- Two cables, 11 and 9 mm thick, pass the edge of a robot's gear cover on their way to the forearm. They need a guide that keeps them off the cover while they slide and twist.
- Datum: an M8 cover screw that can hold the part as well. It sits at the bottom of a slot 17 mm wide, which widens to about 20 mm at the cover's edge, 12 mm away.
- The cables run parallel to that screw, 14 mm apart. The middle between them lies 61 mm from it, straight out through the slot.
- Load: the cables' drag only.
- Edges must not cut the sheaths.
- One per robot, 1,000 a year.

With so little load, a flat piece of 3 mm aluminium is enough. It is laser-cut without a bend, tumbled so that no edge is sharp, and painted.

A strap 15 mm wide lies in the slot, with 1 mm free on each side at the screw, so the slot also stops it if it slips round its single screw. The screw's hole is 8.5 mm.

The strap ends in a ring of 52 mm with a 38 mm hole. Side by side the cables take up 24 mm, which leaves them room to slide and cross as the forearm rolls. The ring is 7 mm wide, and its edge stays about 23 mm outside the cover.

The part in OpenSCAD (millimetres):

```openscad
// Cable guide, drawn flat.
//
// The origin is level with the robot's elbow axis and 251 mm behind it, not at the screw: the screw is at (150, 43) and the ring's middle at (154, -18).
// The face at z = 3 lies on the cover, and the screw's head on the one at z = 0.

$fn = 96;

GUIDE_SCREW = [150, 43];
GUIDE_EYE = [154, -18];

strap = 15;
eye = 52;
hole = 38;
thickness = 3;

module disc(d, at = [0, 0]) {
    translate(at) circle(d = d);
}

linear_extrude(thickness)
    difference() {
        union() {
            hull() {
                disc(strap, GUIDE_SCREW);
                disc(strap, GUIDE_EYE);
            }
            disc(eye, GUIDE_EYE);
        }
        disc(8.5, GUIDE_SCREW);
        disc(hole, GUIDE_EYE);
    }
```
